A hand-pushed welding cart stands on a rectangular deck frame, 1,130 mm long and 700 mm wide outside. This part closes the frame at each end.

- Side rails: box tube 50 mm wide and 60 mm high, 4 mm corner radius, their ends cut at 45° in plan. All four undersides lie in one plane, the datum.
- A 3 mm plate is welded to the inner face: at the rear end the deck, its top 45 mm above the datum, and at the front end a cabinet floor, its top at 60 mm.
- Casters sit under the corners, 610 mm apart centre to centre across the cart.
- Worst load: 3,000 N at the middle of the deck's edge.
- Workshop floor, with splashes and grinding dust; the frame is coated after welding.
- 400 a year.

The side rails' 45° ends settle the joint: this rail gets the same mitre, 700 mm on its long side and 600 mm on its short one. The mitre closes both tubes, so no end is left open to water and no caps are needed.

The section follows the side rails at 50 x 60 mm, so the corners meet flush all round. With a 2.5 mm wall its section modulus is about 8,860 mm³. The worst load gives 3,000 × 610 / 4 = 457,500 N mm, or 52 MPa, against 235 MPa for S235. The wall also takes a MAG weld easily.

It is stock box tube cut on a mitre saw, with no holes or other machining.

The model, in CadQuery:

```python
"""End rail, along x, with its long side at -y. The origin is at the middle of the tube, so the datum, its underside, lies at z = -30."""

import cadquery as cq

CART_W = 700
TUBE = 50
TUBE_R = 4
TUBE_WALL = 2.5
RAIL_H = 60


def square_tube(size, wall, radius, length, height):
    outer = cq.Workplane("XY").box(length, size, height).edges("|X").fillet(radius)
    inner = (
        cq.Workplane("XY")
        .box(length, size - 2 * wall, height - 2 * wall)
        .edges("|X")
        .fillet(radius - wall)
    )
    return outer.cut(inner)


length = CART_W
height = RAIL_H

half, reach = (length - TUBE) / 2, TUBE / 2 + 1
mitre = (
    cq.Workplane("XY")
    .polyline([(-half - reach, -reach), (half + reach, -reach), (half - reach, reach), (reach - half, reach)])
    .close()
    .extrude(TUBE, both=True)
)
rail = square_tube(TUBE, TUBE_WALL, TUBE_R, length + 2, height).intersect(mitre)

result = rail
```
